Near the tool end of a robot arm every gram counts against payload. This housing hangs on the bend drive and holds the last drive. Datum: where the level bend axis crosses the vertical tool axis.

Bend drive: sensor hub 42 mm across, ending 61 mm to the left, on a 75 mm disc. Its 90 mm bearing with screw heads reaches to 81.5 mm left. Eight M4 on 34 mm, four above and four below, at 16° and 48° either side of vertical; one 5 mm pin, level with the axis. Two grease ports on the same circle, one 22° above the pin and one opposite, must stay within reach through this housing. The forearm's end, 120 mm across, is 99 mm left. Its face seal runs on a steel wear ring, 112 to 120 mm across and 1 mm thick, glued to this housing.

Last drive: 90 mm flange seated 55 mm below the datum, facing down, twelve M3 on 84 mm. Its plugs reach 33 mm above the datum. The tool link, 130 mm across, begins 75 mm below. The face seal toward it sits on a 123 mm step of this housing.

A domed cover, 159 mm across with four M4 on 148 mm, closes the top. Cables cross from one drive to the other under it.

Load: about 30 N m, 107 at the drive's peak. Hosed daily; 300 a year.

The cables must climb over the last drive and come down into its centre, so the ball of 80 mm radius is centred 35 mm above the datum. It is cut off at 30° toward the right, away from the forearm.

That slant lets a straight key reach the four upper hub screws before the last drive goes in, but the lines of the lower four miss the opening. They get four small holes through the right-hand wall, spot-faced and threaded for M6 plugs that seal them afterwards.

It is a cored sand casting in A356 with 5 mm walls, milled at its joint faces and nickel plated.

To save weight, the drive's pilot is only 6 mm deep. Below it the barrel is bored out to 114 mm, and the pocket round the bend drive to 106 mm. The hub sits in a 42 mm H7 pilot, and its screws clamp a 6 mm web. The ledge over the last drive also carries two M4 earth points.

The model, in CadQuery:

```python
"""Wrist housing."""

import math
import cadquery as cq

FOREARM = 500
WRIST_OFFSET = 162
LEAD_IN = 0.5
PITCH = {3: 0.5, 4: 0.7}
CLEARANCE = {4: 4.5}
WALL = 5
PAST = 3
JOINT_GAP, SEAL_WIDTH, SEAL_STEP, WEAR_RING, WEAR_WIDTH, WEAR_PLAY = 2, 3.5, 2, 1, 4, 0.2
MARK_D, MARK_DEPTH, MARK_LENGTH = 3, 0.5, 8  # a flute on each side of a seal: in line, the axis is at zero
COVER_SCREW, COVER_THREAD = 4, 8.2

PILOT = 3
BRIM = 5
GEAR_SCREWS = 12
SMALL_THREAD = 9
SEAT_PILOT = 6
GREASE_WAY = 3.4
DOWEL_AT = 90
DOWEL_HOLE = 5.05


class GEAR_20:
    """The output end of a drive: hat-type strain wave set, crossed roller bearing and torque sensor"""
    od, pcd, screw = 90, 84, 3
    flange, bearing = 3, 16.5
    spline_d, spline, disc = 70, 7.5, 8
    hub_pcd, hub_screw, hub_count, hub_pitch = 34, 4, 8, 32
    web = 6
    lengths = (30, 20, 16, 12)  # of the screws into casting, inner ring, hub and outer ring
    grease_at = 112  # degrees round the hub to the first grease port

    ring_z = flange + BRIM + bearing
    spline_z = ring_z + 1
    sensor_z = spline_z + spline
    disc_z = sensor_z + disc
    out_z = disc_z + screw + 1 + PILOT
    thread = lengths[0] - ring_z + 2 * PITCH[screw]
    hub = hub_pcd + 2 * hub_screw
    way = hub_pcd - 2 * hub_screw
    throat = pcd - 3 * screw
    ledge = 3 * screw + 3


def frame(x, z, tilt):
    """A place in a link's middle plane, its z tilted toward +x."""
    s, c = math.sin(math.radians(tilt)), math.cos(math.radians(tilt))
    return cq.Plane(origin=(x, 0, z), xDir=(c, 0, -s), normal=(s, 0, c))


def polar(radius, angle):
    return radius * math.cos(math.radians(angle)), radius * math.sin(math.radians(angle))


class Joint:
    """Where two links meet: the drive's seat in the housing that holds it, and the same place in the link that it turns."""

    def __init__(self, gear, radius, depth, in_housing, in_link, room, mark=0):
        self.gear = gear
        self.radius = radius
        self.depth = depth  # of the seat under the housing's end face
        self.in_housing = in_housing
        self.in_link = in_link
        self.room = room  # to which both links are bored out round the drive, where weight counts most
        self.mark = mark  # degrees round the seal to the zero marks
        self.mouth = depth + JOINT_GAP


class Opening:
    """A ball cut off on a slant, for a dome or a cap."""

    def __init__(self, ball, centre, height, angles, width=12, inset=6):
        self.ball = ball
        self.centre = centre
        self.width = width  # of its rim
        self.at = cq.Workplane(centre).workplane(offset=height).plane
        self.radius = round(math.sqrt(ball ** 2 - height ** 2), 1)
        self.screw_r = round(self.radius - inset)
        self.spots = [polar(self.screw_r, a) for a in angles]


SEAT_5 = 53
SEAT_6 = -55
AXIS_5 = Joint(GEAR_20, 60, 10, frame(SEAT_5, -FOREARM, 90), frame(SEAT_5 - WRIST_OFFSET, 0, 90), room=106)
AXIS_6 = Joint(GEAR_20, 65, 18, frame(0, SEAT_6, 180), frame(0, SEAT_6, 180), room=114, mark=180)
WRIST_RIM = Opening(80, frame(0, 35, 30), 8, (40, 125, 235, 320))
RIM_DEPTH = 12
ACCESS_AT, ACCESS_SEAT, ACCESS_PLUG = frame(64, 0, 90), 7.5, 6  # a key reaches the wrist's lower hub screws through four plugged holes
HARNESS_SCREW = 4
WRIST_EARTH_R = 50


def circle_of(pcd, count, start=None):
    """A bolt circle; without a start, it straddles the x axis."""
    return [polar(pcd / 2, (180 / count if start is None else start) + 360 * k / count) for k in range(count)]


def gear_spots(g):
    return circle_of(g.pcd, GEAR_SCREWS)


def hub_spots(g):
    """Two rows, with the dowel and the lead's groove between them."""
    row = g.hub_count // 2
    return [polar(g.hub_pcd / 2, side + g.hub_pitch * (k - (row - 1) / 2)) for side in (0, 180) for k in range(row)]


def dowel_spot(g):
    return polar(g.hub_pcd / 2, DOWEL_AT)


def grease_spots(g):
    """Grease goes in at one port and comes out at the other; key and nozzle reach them through the link's web."""
    return circle_of(g.hub_pcd, 2, g.grease_at)


WRIST_EARTH_SPOTS = [polar(WRIST_EARTH_R, angle) for angle in (270, 90)]
ACCESS_SPOTS = [(x, y) for x, y in hub_spots(AXIS_5.gear) if x > 0]


def half_section(at):
    """The (r, z) plane of a frame."""
    return cq.Workplane(cq.Plane(origin=at.origin, xDir=at.xDir, normal=at.yDir * -1))


def turned(profile, at):
    return half_section(at).polyline(profile).close().revolve(360, (0, 0, 0), (0, 1, 0))


def ring(bore, outside, z0, z1, at):
    return turned([(bore / 2, z0), (outside / 2, z0), (outside / 2, z1), (bore / 2, z1)], at)


def blend(first, second, radius):
    """Two bodies joined, with a fillet where they meet."""
    shells = [body.val().Shells()[0] for body in (first, second)]

    def on_both(edge):
        if edge.Length() <= 0.01:
            return False
        middle = cq.Vertex.makeVertex(*edge.positionAt(0.5).toTuple())
        return all(middle.distance(shell) < 0.01 for shell in shells)

    return first.union(second).edges().filter(on_both).fillet(radius)


def drill(at, spots, d, depth, z=0):
    """Holes that go down from z."""
    return cq.Workplane(at).workplane(offset=z).pushPoints(spots).circle(d / 2).extrude(-depth)


def tap(at, spots, d, depth):
    """Blind threads, drilled two pitches deeper."""
    return drill(at, spots, d, depth).union(drill(at, spots, d - PITCH[d], depth + 2 * PITCH[d]))


def mark_spot(j):
    return polar(j.radius + MARK_D / 2 - MARK_DEPTH, j.mark)


def wear_seat(j):
    """Diameter of the step that centres a wear ring."""
    return 2 * (j.radius - WEAR_WIDTH) - WEAR_PLAY


def pocket_steps(j):
    """(diameter, floor) of the stepped pocket with which a link covers the drive's bearing, sensor and hub."""
    g = j.gear
    return [(j.room, g.ring_z + g.screw + 2), (g.spline_d + 9, g.out_z - PILOT), (g.hub, g.out_z)]


def output_boss(j):
    """The metal round that pocket."""
    g, steps = j.gear, pocket_steps(j)
    foot = steps[0][1] + WALL + 2
    r, top = steps[1][0] / 2 + WALL + 1, g.out_z + g.web
    return (
        half_section(j.in_link)
        .moveTo(0, j.mouth - 9)
        .lineTo(j.radius + 9, j.mouth - 9)
        .lineTo(j.radius + 9, foot)
        .lineTo(r, foot)
        .lineTo(r, top - 3)
        .tangentArcPoint((-3, 3))
        .lineTo(0, top)
        .close()
        .revolve(360, (0, 0, 0), (0, 1, 0))
    )


def output_pocket(body, j):
    g, at = j.gear, j.in_link
    (d1, z1), (d2, z2), (d3, z3) = pocket_steps(j)
    top = g.out_z + g.web
    pocket = turned([
        (0, j.mouth - 1), (d1 / 2, j.mouth - 1), (d1 / 2, z1),
        (d2 / 2, z1), (d2 / 2, z2),
        (d3 / 2 + LEAD_IN, z2), (d3 / 2, z2 + LEAD_IN), (d3 / 2, z3),
        (g.way / 2, z3), (g.way / 2, top), (0, top),
    ], at)
    return (
        body.cut(pocket)
        .cut(drill(at, hub_spots(g), CLEARANCE[g.hub_screw], g.web, top))
        .cut(drill(at, [dowel_spot(g)], DOWEL_HOLE, g.web, top))
        .cut(drill(at, grease_spots(g), GREASE_WAY, g.web, top))
        .cut(drill(at, [mark_spot(j)], MARK_D, WEAR_RING + MARK_LENGTH, j.mouth + WEAR_RING + MARK_LENGTH))
        .cut(ring(wear_seat(j), 2 * j.radius + 6, j.mouth - 1, j.mouth + WEAR_RING, at))
    )


def ledge(at, r, outside, z0, z1):
    """A ring of metal, rounded at the inner edge of its underside."""
    return (
        half_section(at)
        .moveTo(r + 3, z0)
        .lineTo(outside, z0)
        .lineTo(outside, z1)
        .lineTo(r, z1)
        .lineTo(r, z0 + 3)
        .tangentArcPoint((3, -3))
        .close()
        .revolve(360, (0, 0, 0), (0, 1, 0))
    )


def seat_ledge(j):
    """The ring of metal on which a drive is screwed down."""
    return ledge(j.in_housing, j.gear.throat / 2, j.radius + 30, -j.gear.ledge, j.depth + 9)


def drive_seat(body, j):
    g, at, depth = j.gear, j.in_housing, SEAT_PILOT
    seat = turned([(0, 0), (g.od / 2, 0), (g.od / 2, depth - LEAD_IN), (g.od / 2 + LEAD_IN, depth), (0, depth)], at)
    return (
        body.cut(ring(0, j.room, depth, j.depth, at))
        .cut(seat)
        .cut(tap(at, gear_spots(g), g.screw, g.thread))
    )


def seal_step(body, j):
    return (
        body.cut(drill(j.in_housing, [mark_spot(j)], MARK_D, SEAL_STEP + MARK_LENGTH, j.depth))
        .cut(ring(2 * (j.radius - SEAL_WIDTH), 2 * j.radius + 6, j.depth - SEAL_STEP, j.depth + 1, j.in_housing))
    )


def rim_ledge(o):
    return ledge(o.at, o.radius - o.width, o.radius + 20, -RIM_DEPTH, 9)


def wrist_skin(stock=0, wall=0):
    barrel = ring(0, 2 * (AXIS_6.radius - wall), SEAT_6 - 35, AXIS_6.depth + stock, AXIS_6.in_housing)
    neck = ring(0, 2 * (AXIS_5.radius - wall), AXIS_5.mouth - stock, WRIST_OFFSET - SEAT_5, AXIS_5.in_link)
    ball = cq.Workplane("XY", origin=WRIST_RIM.centre.origin.toTuple()).sphere(WRIST_RIM.ball - wall)
    skin = blend(blend(barrel, ball, 40 + wall), neck, 11 + wall)
    return skin.cut(ring(0, 3 * WRIST_RIM.ball, stock, WRIST_RIM.ball, WRIST_RIM.at))


def housing_room():
    room = (
        wrist_skin(PAST, WALL)
        .cut(output_boss(AXIS_5))
        .cut(seat_ledge(AXIS_6))
        .cut(rim_ledge(WRIST_RIM))
    )
    return max(room.solids().vals(), key=lambda s: s.Volume())


# Screwed on one drive's sensor, it holds another drive under a dome.
part = wrist_skin().cut(housing_room())
part = output_pocket(part, AXIS_5)
part = drive_seat(part, AXIS_6)
part = seal_step(part, AXIS_6)
part = part.cut(tap(WRIST_RIM.at, WRIST_RIM.spots, COVER_SCREW, COVER_THREAD))

part = part.cut(drill(ACCESS_AT, ACCESS_SPOTS, ACCESS_SEAT, 4, 4))
part = part.cut(drill(ACCESS_AT, ACCESS_SPOTS, ACCESS_PLUG, WALL + 2))

# Holes through a ledge, threaded for screws that come from behind it.
thickness = SEAT_PILOT + GEAR_20.ledge
part = part.cut(drill(AXIS_6.in_housing, WRIST_EARTH_SPOTS, CLEARANCE[HARNESS_SCREW], thickness - SMALL_THREAD, SEAT_PILOT))
part = part.cut(drill(AXIS_6.in_housing, WRIST_EARTH_SPOTS, HARNESS_SCREW, thickness, SEAT_PILOT))

result = part
```
